Four straight legs carry a 41 kg spraying drone, 1,200 a year. Each leans outwards by 17°.

Measure along the leg from the skid's axis. The skid is a 22.2 mm tube, and the leg's foot stands on it. A two-part clamp with a 25 mm bore grips the foot up to 42 mm. A slit ring of the same bore, from 312 to 336 mm, carries a corner of the tank. At the top a metal socket with a 25.1 mm bore begins at 553 mm and is 52 mm deep; an M4 bolt crosses it at 567 mm, parallel to the skid.

A 2 g landing pushes each foot up with 200 N, and on wet grass the skids slide freely, so nothing holds the feet together. Mud and pesticide splash the legs. Keep them cheap: they will be broken and replaced.

With the feet free to slide, the lean turns the landing into bending. The socket's mouth lies 553 × sin 17° = 162 mm inboard of the skid, so 200 N gives 32 N m there.

The sockets set the outside at 25 mm. With a 1.5 mm wall the section modulus is 614 mm³ and the stress 53 MPa, about half of what I expect phenolic laminate tube to bear. It doesn't corrode, and it costs much less than carbon, which counts in a part meant to be replaced.

The leg is sawn square to 594 mm, from the top of the skid to the bottom of the socket. Its only feature is a 4.5 mm cross hole, 38 mm from the upper end, drilled in a jig. The hole runs parallel to the skid, so it lies at the neutral axis of the landing's bending and takes little from the strength.

The part in CadQuery (millimetres):

```python
"""Leg; z runs up it from its foot, 11.1 mm above the skid's axis."""

import math
import cadquery as cq

ARM_Z = 650
M3, M4, M5 = 3, 4, 5
CLEAR = {M3: 3.4, M4: 4.5, M5: 5.5}
PLATE_T, CLAMP_H = 3, 27
SKID_D = 22.225
FOAM_D = 40
SKID_Z = FOAM_D / 2
LEG_SPLAY = 17
LEG_D = 25
LEG_WALL = 1.5
LEG_FOOT = SKID_D / 2
LEG_TOP = (ARM_Z - CLAMP_H - PLATE_T - SKID_Z) / math.cos(math.radians(LEG_SPLAY))
CUP_L = 74
CUP_DEPTH = 52
CUP_BOLT = 14

LEG_L = LEG_TOP - CUP_L + CUP_DEPTH - LEG_FOOT
LEG_BOLT = LEG_TOP - CUP_L + CUP_BOLT - LEG_FOOT

bolt_hole = (
    cq.Workplane("XZ", origin=(0, 0, LEG_BOLT))
    .circle(CLEAR[M4] / 2)
    .extrude(LEG_D, both=True)
)

result = (
    cq.Workplane("XY")
    .circle(LEG_D / 2)
    .circle(LEG_D / 2 - LEG_WALL)
    .extrude(LEG_L)
    .cut(bolt_hole)
)
```
